An emergency stop button hangs at the back of an unmanned vehicle, where someone walking behind can hit it. Design what holds it to the rear rail.

- Datum: the axis of the rail, a tube across the vehicle. A clamp already sits on it, reaching 31.8 mm fore and aft. Its flat top is 30 mm above the axis, with an M8 thread in the middle and a 2.5 mm chamfer along its front and rear edges.
- The button comes in a box 68 mm square and faces backward, with its centre 37 mm below the axis. Two M4 screws hold the box from inside, 20 mm to either side and 27 mm above and below its centre, on a diagonal.
- A hard slap: 300 N forward on the button.
- Rain and mud. 20 a year.

An angle over the clamp does it: a level leg on the clamp's top, and an upright leg behind it for the box. I make it as wide as the box, 68 mm, from 4.76 mm aluminium 5052 with one fold.

The box's screws come from inside, so they need threads in the bracket. In 4.76 mm an M4 gets nearly seven turns, and no loose nuts sit behind the plate.

A slap makes 300 N × 70 mm = 21 N m in the level leg. Beside the 9 mm hole for the M8 screw, 59 mm of width remains, which gives 94 MPa, half the yield. The upright leg passes the clamp with 2.5 mm to spare, so a much harder blow just brings it to rest against the clamp. The fold, 6 mm in radius inside, needs the clamp's chamfer and still meets its upper edge by 0.1 mm. The half millimetre of play in the 9 mm hole is too little to clear it, so the upright leg must move 1 mm back: STOP_REACH becomes 40. Then the level leg lies flat, and the upright one passes the clamp with 3.5 mm to spare.

CAD program (build123d, mm):

```python
"""Rear stop bracket. x points forward and z up. The origin is the middle of the M8 screw's hole on the level leg's upper face, 34.76 mm above the rail's axis."""

import math
from build123d import *

PLATE = 4.76
CLEAR = {3: 3.4, 4: 4.5, 5: 5.5, 6: 6.6, 8: 9, 10: 11, 12: 13.5}
WEB_BEND = 6
STOP_BOX, STOP_FIX, STOP_REACH, STOP_DROPS = 68, [(-20, -27), (20, 27)], 39, (54, 72)  # the second drop is this bracket's, the first that of a like one at the vehicle's front
STOP_LINES = [[(22, 0), (-STOP_REACH, 0), (-STOP_REACH, -drop - 40)] for drop in STOP_DROPS]
UP = (Align.CENTER, Align.CENTER, Align.MIN)
DOWN = (Align.CENTER, Align.CENTER, Align.MAX)
CUT = Mode.SUBTRACT


def at(x, y, z, way=(0, 0, 1), across=None):
    """The place whose z axis points that way."""
    across = across or ((1, 0, 0) if abs(way[0]) < 1e-9 else (0, 1, 0))
    return Plane((x, y, z), x_dir=across, z_dir=way).location


def beside(line, d):
    """The line of corners that runs d to the left of this one."""
    points = [Vector(p) for p in line]
    left = [(b - a).normalized().rotate(Axis.Z, 90) for a, b in zip(points, points[1:])]
    moved = [p + (a + b) * (d / (1 + a.dot(b))) for p, a, b in zip(points, [left[0], *left], [*left, left[-1]])]
    return [(p.X, p.Y) for p in moved]


def corners(line, radius, t=0):
    """For each bend of a line: where it begins, its middle, where it ends, its angle (left is +). Bends to the left have t more radius."""
    points, out = [Vector(p) for p in line], []
    for a, p, b in zip(points, points[1:], points[2:]):
        u, v = (p - a).normalized(), (b - p).normalized()
        turn = math.atan2(u.cross(v).Z, u.dot(v))
        r = radius + t * (turn > 0)
        reach = r * math.tan(abs(turn) / 2)
        out.append((p - u * reach, p + (v - u).normalized() * (r / math.cos(turn / 2) - r), p + v * reach, math.degrees(turn)))
    return out


def rounded_line(line, radius, t=0):
    edges, last = [], Vector(line[0])
    for start, middle, end, _ in corners(line, radius, t):
        edges += [Edge.make_line(last, start), Edge.make_three_point_arc(start, middle, end)]
        last = end
    return [*edges, Edge.make_line(last, Vector(line[-1]))]


def folded(line, t, radius, width):
    """Sheet folded along y: one face follows the line (x, z), the metal lies to its left."""
    far = beside(line, t)[::-1]
    with BuildPart() as sheet:
        with BuildSketch(Plane.XZ):
            add(Face(Wire([*rounded_line(line, radius, t), Edge.make_line(line[-1], far[0]), *rounded_line(far, radius, t), Edge.make_line(far[-1], line[0])])))
        extrude(amount=width / 2, both=True)
    return sheet.part


STOP_TAPS = [[(-STOP_REACH, s * u, v - drop) for u, v in STOP_FIX] for s, drop in zip((1, -1), STOP_DROPS)]
k = 1

with BuildPart() as bracket:
    add(folded(STOP_LINES[k], PLATE, WEB_BEND, STOP_BOX))
    Cylinder(CLEAR[8] / 2, PLATE, align=DOWN, mode=CUT)
    with Locations(*[at(*p, (1, 0, 0)) for p in STOP_TAPS[k]]):
        Cylinder(4 / 2, PLATE, align=UP, mode=CUT)

result = bracket.part
```
